Focusing binoculars by moving the front lens inside a sealed barrel needs a carrier for that lens; 120,000 a year.

Sizes in mm from the carrier's front end:
- barrel: aluminium, bore 29 H7 from -2.0 to 43.5; the carrier moves 1.6 forward and 2.9 back
- lens: 26.4 across, rim from 2.5 to 7.0, 25 clear; a ring M27 x 0.5, 2.5 long, holds it from the front
- drive pin: square to the axis at 17.5, M2.5 with a 4 mm shoulder seated 14.05 from the axis; pushed lengthwise 24 from the axis
- a soft seal wipes the carrier's side around that pin, over 4.5 of travel
- coil spring: 24.4 across, pushes forward at 19.7 with up to 2.6 N

The carrier must not jam or tilt visibly. Air must pass from one end to the other as it moves. No stray light may reach the eye. -10 to 50 °C.

The push comes well off the axis, so jamming decides the length. The cell is 34 mm long and touches the bore only on a 3.5 mm land at each end, 28.97 mm across; between them it is 28.7. The couple, 2.6 x 24 = 62 N mm over 30.5 mm, presses each land with 2 N. Friction at 0.15 is then about 0.6 N, far below the spring's force.

I turn it from aluminium 6061, which expands like the barrel, with lands, lens seat and thread cut in one chucking. It is black anodised.

Two flats lie 14.05 mm from the axis. One seats the pin and gives the seal a plane to wipe; both let air past. A thick band with a 22 mm bore takes the pin's thread, and its rear face takes the spring.

Behind the lens a 27 mm recess traps stray light. There, at the front thread and in the rear skirt, the wall at the flats is only 0.55 mm, its thinnest.

The model, in CadQuery:

```python
"""Objective cell."""

import cadquery as cq

BREAK = 0.3
ARM_Y = 28
DRIVE_THREAD = 2.5
APERTURE = 25
LENS_Y = 13
LENS_EDGE = 4.5
FINE = 0.5  # pitch of the lens rings
CELL_D, CELL_Y, CELL_L, CELL_BORE, CELL_THREAD = 28.97, 10.5, 34, 22, 27
CELL_LAND, CELL_WAIST, CELL_FLAT, CELL_BAND = 3.5, 28.7, 14.05, 4.4
SPRING_Y = ARM_Y + CELL_BAND / 2
CELL_SEAT, CELL_PIN_Z = LENS_Y + LENS_EDGE - CELL_Y, ARM_Y - CELL_Y
LENS_RING_L = LENS_Y - CELL_Y
CELL_BAND_Z, SPRING_Z = CELL_PIN_Z - CELL_BAND / 2, SPRING_Y - CELL_Y
CELL_INSIDE = [(CELL_THREAD, 0), (CELL_THREAD, LENS_RING_L + 1), (CELL_THREAD - FINE, LENS_RING_L + 1),
               (CELL_THREAD - FINE, CELL_SEAT), (APERTURE, CELL_SEAT), (APERTURE, CELL_BAND_Z), (CELL_BORE, CELL_BAND_Z)]
CELL_SKIRT = [(CELL_THREAD, CELL_L), (CELL_THREAD, SPRING_Z + 1.8), (APERTURE, SPRING_Z + 0.8), (APERTURE, SPRING_Z), (CELL_BORE, SPRING_Z)]
CELL_TRAP = (CELL_THREAD, CELL_SEAT + 1, CELL_BAND_Z - 0.5)  # a recess against stray light: diameter, from, to
CELL_RELIEF = [(CELL_D, CELL_LAND), (CELL_WAIST, CELL_LAND + 2), (CELL_WAIST, CELL_L - CELL_LAND - 2), (CELL_D, CELL_L - CELL_LAND)]


def turned(outline):
    """A round body from (diameter, z) corners."""
    return (
        cq.Workplane("YZ")
        .polyline([(d / 2, z) for d, z in outline])
        .close()
        .revolve(360, (0, 0, 0), (0, 1, 0))
    )


def chamfered(d, z0, z1, c=BREAK):
    return [(d - 2 * c, z0), (d, z0 + c), (d, z1 - c), (d - 2 * c, z1)]


ends = chamfered(CELL_D, 0, CELL_L)
body = turned(ends[:2] + CELL_RELIEF + ends[2:] + CELL_SKIRT + CELL_INSIDE[::-1])
trap = cq.Workplane("XY", origin=(0, 0, CELL_TRAP[1])).circle(CELL_TRAP[0] / 2).extrude(CELL_TRAP[2] - CELL_TRAP[1])
flats = cq.Workplane("XY").box(2 * CELL_FLAT, 2 * CELL_D, CELL_L, centered=(True, True, False))
pin_hole = cq.Workplane("YZ", origin=(CELL_FLAT, 0, CELL_PIN_Z)).circle(DRIVE_THREAD / 2).extrude(-4)  # for the drive pin

result = body.cut(trap).intersect(flats).cut(pin_hole)
```
